Design a propeller that turns clockwise, seen from above, and lifts 12 N at 8,500 rpm for no more than 0.2 N m. It sits on a rotor bell's flat seat, 15 mm across and taken as z = 0, over a raised driver 10 mm across and 1.5 mm high with three flats 4 mm from the axis; propellers for the opposite rotation have a two-flat driver and must not fit here. A 5.98 mm shaft centres it up to z = 4.8, and a nut 14.4 mm across clamps it at z = 7 with about 830 N. The nearest part of the craft leaves a radius of 160 mm free. Users replace it in the field, in dust and up to 40 °C. New craft take 200 a year, and spares come on top.

A blade needs a smooth skin, a thin trailing edge and the same shape every time. With spares on top of 200 a year, a mould is worth having. Polycarbonate is tough enough for knocks in the field.

Two blades reach 255 mm across. The ideal power for 12 N on that disc is 117 W, and the motor offers 0.2 N m × 890 rad/s = 178 W. The chord is widest, 27.5 mm seen from above, at 69 mm radius. Blade angle falls from 22° at 35 mm to 11° at the tip, where the air comes faster. Thickness falls from 6.2 mm at the root to 1.3 mm. The trailing edge is moulded thicker, so that it fills, and trimmed to 0.5 mm.

The hub is 16 mm across and 7 mm high. A three-flat recess 1.8 mm deep clears the driver, so the hub's rim seats on the bell at about 8 MPa. The bore is reamed to 6 mm.

The model, in CadQuery:

```python
"""Clockwise propeller."""

import math
import cadquery as cq

DRIVER, DRIVER_FLATS = (10, 4, 1.5), {1: 2, -1: 3}  # diameter, axis to a flat, height; flats for each hand, so that no propeller seats on the wrong motor
STUD_D = 6
PROP_HUB_D, PROP_HUB_H = 16, 7
BLADE = ((3.5, -7, 7, 0, 6.2), (12, -5.7, 6.9, 12, 4.6), (20, -5.6, 8.7, 19, 4.1), (35, -7.3, 11.8, 22, 3.3), (46, -8.5, 15, 20, 2.8), (57, -9.5, 17, 18.5, 2.5), (69, -10, 17.5, 17.5, 2.3),
         (80, -10, 17, 16, 2.1), (92, -9.3, 15.5, 15, 1.9), (103, -8, 13, 13.5, 1.7), (115, -6.3, 9, 12.5, 1.5), (127.5, -3.3, 3.3, 11, 1.3))
BLADE_EDGE, BLADE_CREST, CAMBER = 0.5, 0.3, 0.035  # an aerofoil with a round nose: its trailing edge, and the share of the chord at which it is thickest
BLADE_ROOT = 24  # from this radius inward the trailing edge swells, and the blade flows into the hub
SIDES = (1, -1)


def faired(rows, count):
    """Rows at even steps, on curves that pass through the given ones and never overshoot them."""
    steps = [math.hypot(b[0] - a[0], max(abs(v - u) for u, v in zip(a[1:], b[1:]))) for a, b in zip(rows, rows[1:])]
    rates = [[(v - u) / h for u, v in zip(a, b)] for a, b, h in zip(rows, rows[1:], steps)]
    slopes = [rates[0], *([2 * p * q / (p + q) if p * q > 0 else 0 for p, q in zip(a, b)] for a, b in zip(rates, rates[1:])), rates[-1]]
    out = []
    for i in range(count):
        s, k = i * sum(steps) / (count - 1), 0
        while k < len(steps) - 1 and s > steps[k]:
            s, k = s - steps[k], k + 1
        t, h = s / steps[k], steps[k]
        out.append(tuple((1 + 2 * t) * (1 - t) ** 2 * a + t * (1 - t) ** 2 * h * p + t * t * (3 - 2 * t) * b + t * t * (t - 1) * h * q
                         for a, b, p, q in zip(rows[k], rows[k + 1], slopes[k], slopes[k + 1])))
    return out


def camber_line(row, hand):
    """Points (y, z, thickness) across a blade, from its nose. hand 1 turns anticlockwise and leads with its +Y edge."""
    radius, low, high, angle, thick = row
    chord, out = high - low, []
    edge = BLADE_EDGE + (thick - BLADE_EDGE) * max(0, 1 - radius / BLADE_ROOT) ** 2
    for aft in (math.sin(math.pi * k / 28) ** 2 for k in range(15)):
        t = aft if hand < 0 else 1 - aft
        z = PROP_HUB_H / 2 + hand * (t - 0.5) * chord * math.tan(math.radians(angle)) + CAMBER * chord * (4 * t * (1 - t) - 0.3)
        if aft < BLADE_CREST:
            deep = thick * math.sqrt(1 - (1 - aft / BLADE_CREST) ** 3)
        else:
            deep = thick - (thick - edge) * ((aft - BLADE_CREST) / (1 - BLADE_CREST)) ** 3
        out.append((low + t * chord, z, deep))
    return out


def driver(hand, height, grow=0.0):
    flats = (
        cq.Workplane("XY")
        .polarArray(DRIVER[1] + grow + 1, 90, 360, DRIVER_FLATS[hand])
        .rect(2, DRIVER[0])
        .extrude(height)
    )
    return cq.Workplane("XY").circle(DRIVER[0] / 2 + grow).extrude(height).cut(flats)


hand = -1

sections = []
for row in faired(BLADE, 22):
    upper, lower = ([cq.Vector(row[0], y, z + s * t / 2) for y, z, t in camber_line(row, hand)] for s in SIDES)
    skin = upper[:0:-1] + lower
    sections.append(cq.Wire.assembleEdges([
        cq.Edge.makeSpline(skin, parameters=list(range(len(skin)))),
        cq.Edge.makeLine(skin[-1], skin[0]),
    ]))
blade = cq.Workplane(obj=cq.Solid.makeLoft(sections))

r, half = PROP_HUB_D / 2, PROP_HUB_H / 2
prop = (
    cq.Workplane("XZ")
    .polyline([(0, 0), (r - 0.08, 0), (r, half), (r - 0.08, PROP_HUB_H), (0, PROP_HUB_H)])
    .close()
    .revolve(360, (0, 0), (0, 1))
    .union(blade)
    .union(blade.rotate((0, 0, 0), (0, 0, 1), 180))
    .cut(cq.Workplane("XY").circle(STUD_D / 2).extrude(PROP_HUB_H))
    .cut(driver(hand, DRIVER[2] + 0.3, 0.12))
)

result = prop
```
